The spool brake of a welding robot needs an abutment for its spring that also keeps the spool on its axle when the robot swings. From the axle's end shoulder as datum (20 mm across, with an M12 thread beyond it), a washer that turns with the spool's hub shows its face 22 mm inward; it measures 21 x 37 mm. The spring stands between, 22 mm inside and 27 outside, and gives the wanted 100 N at exactly 22 mm. A lock nut on the thread leaves up to 8 mm for the abutment. The hub's 40 mm bore turns round everything. Hard swings throw the spool outward with up to 300 N, and it may shift by 0.5 mm at most. We build 300 a year.

At 300 N the spool overcomes its 100 N spring, so the abutment needs a solid stop as well as a spring seat. A cup does both: the spring stands on its floor, and its rim reaches round the spring towards the washer.

The floor is 3 mm thick with a 12.2 mm hole, and the nut clamps it on the axle's shoulder. Its inner face therefore lies on the datum, the spring is 22 mm long without any adjusting, and the brake can't be set wrongly.

The rim, 29 mm inside and 37 outside, clears the spring by 1 mm and the hub's bore by 1.5 mm all round. It ends 0.3 mm short of the washer: free in normal running, touching before the spool has moved 0.5 mm. At 300 N the floor bends with about 20 MPa. C45 bar, turned and blackened, is ample and bears the washer's rubbing.

The model, in OpenSCAD:

```openscad
// Thrust collar. z runs outward along the axle, whose end shoulder, the datum, lies at z = 85.

$fn = 96;

LEAD_IN = 0.5;

BRAKE_Z = 63;
BRAKE_SPRING = [22, 27, 22];
HUB_PLAY = 0.3;
AXLE_SHOULDER = BRAKE_Z + BRAKE_SPRING[2];

// The (r, z) corners of the turned section
THRUST_COLLAR = [
    [29 / 2, BRAKE_Z + HUB_PLAY],
    [37 / 2 - LEAD_IN, BRAKE_Z + HUB_PLAY],
    [37 / 2, BRAKE_Z + HUB_PLAY + LEAD_IN],
    [37 / 2, AXLE_SHOULDER + 3 - LEAD_IN],
    [37 / 2 - LEAD_IN, AXLE_SHOULDER + 3],
    [12.2 / 2, AXLE_SHOULDER + 3],
    [12.2 / 2, AXLE_SHOULDER],
    [29 / 2, AXLE_SHOULDER]
];

module collar() {
    rotate_extrude()
        polygon(THRUST_COLLAR);
}

collar();
```
